This is the screw that holds a hired camera on its sliding plate. Once the camera is off, the screw must hang on in the plate, and its tip must not stand in the way of the next camera.

Depths are below the camera's seat, which stands upright on the head, so that the screw lies level. The camera's socket is 1/4-20 and wants 4.5 mm of screw. The plate has a 7 mm well from 1.5 to 5, then a 1/4-20 thread from 5 to 7. Under it a rail goes from 7 to 18, with a 6.5 mm slot in which the screw slides and which it must fit closely, as it is the end stop. A washer follows, to 19.6, then a hand knob, threaded 1/4-20, to 29.6, fixed to the screw for good.

A 3.5 kg camera levers on it with about 205 N. Make 600 a year, rustproof.

The plate's own thread can keep the screw captive if the screw has a thread at its tip and a neck behind it. I turn it from stainless 303, 32 mm long.

The tip carries 4.8 mm of 1/4-20 and stands 4.5 mm above the seat. Behind it a 4.7 mm neck runs free in the plate's thread, so turning the knob draws the camera down without jamming against the plate. The screw lies level, so it doesn't drop when the camera is released: unscrewing draws it back 4.5 mm, flush with the seat, and a pull on the knob takes it the last 0.2 mm, until the tip's thread meets the plate's. The tip is then 0.2 mm below the seat, out of the next camera's way. It leaves the plate only if someone goes on unscrewing it.

Below the neck the shank is a full 6.35 mm, to fit the 6.5 mm slot. The last 9.5 mm are threaded, and 7.9 mm of that is in the knob, bonded.

The neck is the weakest section: 205 N on 17.3 mm² is 12 MPa. Tightening asks more of it. A firm 2 N m on the knob pulls with about 2 / (0.2 × 0.00635) = 1575 N, which is 91 MPa, and about half of that torque twists the neck, with 49 MPa. Together that is √(91² + 3 × 49²) = 124 MPa, about half of the 240 MPa or so at which annealed 303 yields.

CAD program (CadQuery, mm):

```python
"""Camera stud. Along z from its tip."""

import cadquery as cq

QUARTER = 6.35
CAMERA_STUD = 32
STUD_TIP = 4.8
STUD_NECK = 4.7
STUD_NECK_END = 13.5
STUD_EDGE = 0.6

result = (
    cq.Workplane("XY")
    .circle(QUARTER / 2)
    .extrude(CAMERA_STUD)
    .faces("<Z or >Z")
    .edges()
    .chamfer(STUD_EDGE)
    .cut(
        cq.Workplane("XY", origin=(0, 0, STUD_TIP))
        .circle(QUARTER)
        .circle(STUD_NECK / 2)
        .extrude(STUD_NECK_END - STUD_TIP)
    )
)
```
